- Carries the short spindle that drives a scrubbing roller; water on the roller's side, belt on the other.
- Datum: outboard face of a 3 mm steel flange, outboard positive. The flange has a 28.2 mm hole and two M3 threads 38 mm apart.
- Inside go two bearings 8 x 22 x 7 and a lip seal 10 x 22 x 7.
- Roller side: a turning collar with a 29.5 mm bore surrounds the housing's nose; its floor is at -11.5.
- Belt side: the pulley starts at 12.3, with the belt's middle at 18.7.
- Belt pull 230 N at peak, half that in steady work, at 600 rpm.
- 1,000 a year.

Length is scarce: 23.8 mm between the collar's floor and the pulley. Seal and two bearings take 21 mm. A 1 mm shoulder between them makes the housing 22 mm long, and the ends stay clear of what turns.

I turn it from 6061 bar and anodise it. The body is 28 mm across, which fits the flange's hole and leaves 0.75 mm all round inside the collar. Round the 22 mm seats that leaves a 3 mm wall. The seal faces the water, and both bearings lie behind it, as near the belt as they can be. Their seats are bored to 22.02 mm and open towards the belt, so the outer rings slide in against the shoulder and are bonded there with retaining compound; nothing else stops them from moving outboard.

Their middles are only 7 mm apart, so the overhung belt loads the outer one with 230 x 17.7 / 7 = 580 N at peak. That is acceptable for a bearing of about 3.3 kN dynamic rating.

A flange 46 mm across and 3 mm thick seats on the steel and carries the two screws.

The part in FreeCAD (millimetres):

```python
"""Spindle housing. z points outboard from the roller-side end; the brief's datum, the steel flange's outboard face, is at z = 10.5."""

import FreeCAD as App
import Part
from FreeCAD import Vector

PLATE = 3


def pair(x, y, dx, dy=0):
    return [(x + s * dx / 2, y + s * dy / 2) for s in (1, -1)]


CASSETTE_X, END_T = (-218, 188), 8
CARRIER_X = (-205, CASSETTE_X[1] + END_T + PLATE)
HOUSING_X = 188.5
HOUSING_L = 22
HOUSING_PCD = 38
BRUSH_BEARING = (8, 22, 7)
HOUSING_FIT = 0.02


def holes(shape, d, places, z0=-1000, z1=1000):
    return shape.cut([Part.makeCylinder(d / 2, z1 - z0, Vector(x, y, z0)) for x, y in places])


def spun(profile):
    """Revolves a list of (radius, z) about z."""
    points = [Vector(r, 0, z) for r, z in profile]
    face = Part.Face(Part.makePolygon(points + points[:1]))
    return face.revolve(Vector(0, 0, 0), Vector(0, 0, 1), 360)


HOUSING_FLANGE = CARRIER_X[1] - HOUSING_X


def housing_profile():
    """Lip seal on the wet side, then two 608 bearings."""
    r, w = (BRUSH_BEARING[1] + HOUSING_FIT) / 2, BRUSH_BEARING[2]
    return [(r + 0.4, 0), (13.2, 0), (14, 0.8), (14, HOUSING_FLANGE), (23, HOUSING_FLANGE), (23, HOUSING_FLANGE + 3), (14, HOUSING_FLANGE + 3), (14, HOUSING_L - 0.5), (13.5, HOUSING_L),
            (r + 0.4, HOUSING_L), (r, HOUSING_L - 0.4), (r, HOUSING_L - 2 * w), (9, HOUSING_L - 2 * w), (9, w), (r, w), (r, 0.4)]


housing = spun(housing_profile())
housing = holes(housing, 3.4, pair(0, 0, HOUSING_PCD))

result = housing
Part.show(result)
```
